The rear half of a hand-held teaching unit closes the case behind its circuit board and lets the unit hang on a dispensing robot when it isn't in the hand. From the lower end, the robot's steel bracket has two pins, 5 mm thick and 10 mm long, 48 mm apart at 136 mm; two magnets, 20 mm across and 3 mm thick, go on the centre line at 50 and 136 mm to hold the unit on. The board's rear face lies 2.4 mm in front of the parting plane, with 2.9 mm screws passing it at ±28 mm across at 17 mm and ±41 mm at 120 and 169 mm, and a cable socket's flange, 31 mm wide and 1 mm thick, stands from 8 to 9 mm and must resist a 50 N pull. The cable's plug, 32 mm wide and 14 mm thick, is centred 3.9 mm behind the parting plane and comes in through the lower end as far as 6 mm. At the upper end the handle's neck, 40 mm wide and 4.4 mm thick, is centred on the parting plane. The front half's rim has a rebate 1.6 mm deep, inside a 1.05 mm wall, for a tongue on this half. The volume is 400 a year.

Pin seats, magnet pockets, screw wells and ribs all point the same way, so one moulding in ABS can form them without side cores. Walls are 2.2 mm, the depth is 14 mm and the sides have 2 degrees of draft.

Each pin enters a cone 12 mm wide that narrows to 5.6 mm, so the unit can be hung up without aiming. The seat is 10.5 mm deep for the 10 mm pin and closed at its end, which keeps the pin away from the board. The magnets' pockets are deeper than the wall, so a boss behind each leaves 2 mm of plastic.

The screws sit in deep wells, and their bosses rise to the board's rear face and clamp it.

Two ribs hold the socket's flange in a 1.1 mm gap. If one rib took the full 50 N at its tip, 3.6 mm up, its root would see 180 / 13.2 = 14 MPa, which ABS bears.

CAD program (build123d, mm):

```python
"""Pendant back."""

import math
from functools import cache
from build123d import *

UP = (0, 0, 1)
RIGHT = (1, 0, 0)
BACK = (0, 1, 0)
BOTH = (-1, 1)
BOARD_T = 1.6
PENDANT_AT, PENDANT_T, PENDANT_L, PENDANT_R = (216, 172, 151), 14, 186, 6
PENDANT_OUTLINE = ((26, 0, 60), (39.5, 2, 10), (38, 82, 40), (51, 111, 18), (51, 182.5, 10), (28, PENDANT_L, 30))
PENDANT_WALL, PENDANT_DRAFT = 2.2, 2
PENDANT_POSTS = [(s * x, y) for s in BOTH for x, y in ((28, 17), (41, 120), (41, 169))]
PENDANT_BOARD_Z = 4
PLUG_SEAT = (6, -3.9)
WELL_FLOOR, BOARD_HOLE = -2.4, 3.2
HANDLE_T = 4.4
HANDLE_NECK = 40
HANGER_Z = 287
MAGNET_D = 20
MAGNET_T = 3
LOW_MAGNET_Y = 50
PEG_D = 5
PEG_L = 10
PEG_PITCH = 48
PEG_MOUTH = 12


def facing(point, way):
    """A place whose +z points along way."""
    return Plane(origin=point, z_dir=way).location


def mirrored(half):
    """A whole outline from its right half."""
    return [*half, *((-p[0], *p[1:]) for p in reversed(half))]


def outline(points, *holes):
    """A sketch through (x, y) corners; a third number rounds that corner."""
    with BuildSketch() as sketch:
        Polygon(*(p[:2] for p in points), align=None)
        for radius in sorted({p[2] for p in points if len(p) > 2}):
            corners = [p[:2] for p in points if p[2:] == (radius,)]
            fillet([v for v in sketch.vertices() if any(math.dist(c, (v.X, v.Y)) < 1e-6 for c in corners)], radius)
        for hole in holes:
            add(outline(hole), mode=Mode.SUBTRACT)
    return sketch.sketch


def pads(spots, w, h, r=0):
    """A sketch of rounded rectangles; slots where r is half the smaller side."""
    with BuildSketch() as sketch:
        with Locations(*spots):
            if 2 * r >= min(w, h):
                SlotOverall(max(w, h), min(w, h), rotation=90 * (h > w))
            elif r:
                RectangleRounded(w, h, r)
            else:
                Rectangle(w, h)
    return sketch.sketch


def slab(sketch, axis, start, end, mode=Mode.ADD, taper=0):
    """Extrudes a sketch along x (drawn in y, z), y (drawn in x, z) or z."""
    plane = {"x": Plane.YZ.offset(start), "y": Plane.XZ.offset(-start), "z": Plane.XY.offset(start)}[axis]
    way = Vector({"x": RIGHT, "y": BACK, "z": UP}[axis]) * math.copysign(1, end - start)
    faces = [f if f.normal_at().dot(way) > 0 else -f for f in (plane * sketch).faces()]
    extrude(faces, amount=abs(end - start), taper=taper, mode=mode)


def block(x0, x1, y0, y1, z0, z1, mode=Mode.ADD):
    with Locations(((x0 + x1) / 2, (y0 + y1) / 2, (z0 + z1) / 2)):
        Box(abs(x1 - x0), abs(y1 - y0), abs(z1 - z0), mode=mode)


def boss(points, way, d, length, mode=Mode.ADD, tip=None):
    with Locations(*(facing(p, way) for p in points)):
        if tip is None:
            Cylinder(d / 2, length, align=(Align.CENTER, Align.CENTER, Align.MIN), mode=mode)
        else:
            Cone(d / 2, tip / 2, length, align=(Align.CENTER, Align.CENTER, Align.MIN), mode=mode)


def drill(points, way, d, depth):
    boss(points, way, d, depth, Mode.SUBTRACT)


def pendant_outline(inset=0):
    with BuildSketch() as sketch:
        add(outline(mirrored(PENDANT_OUTLINE)))
        if inset:
            offset(amount=-inset)
    return sketch.sketch


@cache
def pendant_dome(side, inset=0):
    """The outside of the front (1) or rear (-1) shell, or with an inset the room in it."""
    with BuildPart() as dome:
        slab(pendant_outline(inset), "z", 0, side * (PENDANT_T - inset), taper=PENDANT_DRAFT)
        fillet(dome.faces().sort_by(Axis.Z)[-1 if side > 0 else 0].edges(), PENDANT_R - inset)
    return dome.part


def pendant_notches(side):
    """Openings in the rim for the handle and the plug."""
    block(-HANDLE_NECK / 2 - 0.1, HANDLE_NECK / 2 + 0.1, PENDANT_L - 4, PENDANT_L + 1, -HANDLE_T / 2 - 0.05, HANDLE_T / 2 + 0.05, Mode.SUBTRACT)
    edge = PLUG_SEAT[1] + side * 7.3
    slab(outline(mirrored([(17, -2 * side), (16.5, edge)])), "y", -1, PLUG_SEAT[0] + 2, Mode.SUBTRACT)


PEG_Y, PEG_SEAT, PEG_LEAD = HANGER_Z - PENDANT_AT[2], PEG_L + 0.5, 3.2
PEGS, MAGNETS = [(s * PEG_PITCH / 2, PEG_Y) for s in BOTH], [(0, PEG_Y), (0, LOW_MAGNET_Y)]
FLANGE_Y = PLUG_SEAT[0] + 3  # the back of the socket's flange


def pendant_wells():
    """Wells for the screws, and seats for the magnets and the hanger's pegs, from the back; a wide cone leads each peg in."""
    boss([(x, y, -PENDANT_T) for x, y in PEGS], UP, PEG_MOUTH, PEG_LEAD, Mode.SUBTRACT, tip=PEG_D + 0.6)
    boss([(x, y, PEG_LEAD - PENDANT_T) for x, y in PEGS], UP, PEG_D + 0.6, PEG_SEAT - PEG_LEAD, Mode.SUBTRACT, tip=PEG_D + 0.3)
    boss([(x, y, -PENDANT_T) for x, y in PENDANT_POSTS], UP, 6.6, PENDANT_T + WELL_FLOOR, Mode.SUBTRACT, tip=6)
    boss([(x, y, -PENDANT_T) for x, y in MAGNETS], UP, MAGNET_D + 0.3, MAGNET_T, Mode.SUBTRACT, tip=MAGNET_D + 0.1)


floor, top = PENDANT_WALL - PENDANT_T, PENDANT_BOARD_Z - BOARD_T
with BuildPart() as shell:
    add(pendant_dome(-1))
    slab(pendant_outline(PENDANT_WALL / 2 + 0.05), "z", 0, 1.5)
    slab(pendant_outline(PENDANT_WALL), "z", 0, 1.5, Mode.SUBTRACT)
    add(pendant_dome(-1, PENDANT_WALL), mode=Mode.SUBTRACT)
    boss([(x, y, floor - 0.2) for x, y in PENDANT_POSTS], UP, 9.4, top - floor + 0.2, tip=8.8)
    boss([(x, y, floor - 0.2) for x, y in MAGNETS], UP, MAGNET_D + 4.4, MAGNET_T, tip=MAGNET_D + 4)
    boss([(x, y, floor - 0.2) for x, y in PEGS], UP, PEG_D + 4.4, PEG_SEAT - 0.2, tip=PEG_D + 4)
    boss([(x, y, floor - 0.2) for x, y in PEGS], UP, PEG_MOUTH + 2, 2.5, tip=PEG_D + 4)
    pendant_wells()
    drill([(x, y, WELL_FLOOR) for x, y in PENDANT_POSTS], UP, BOARD_HOLE, top - WELL_FLOOR)
    pendant_notches(-1)
    for y in (FLANGE_Y - 1.85, FLANGE_Y + 0.85):  # two ribs hold the socket's flange against the cable's pull
        slab(pads([(0, y)], 31, 1.6), "z", floor - 0.2, PLUG_SEAT[1] - 4.3, taper=1)

result = shell.part
```
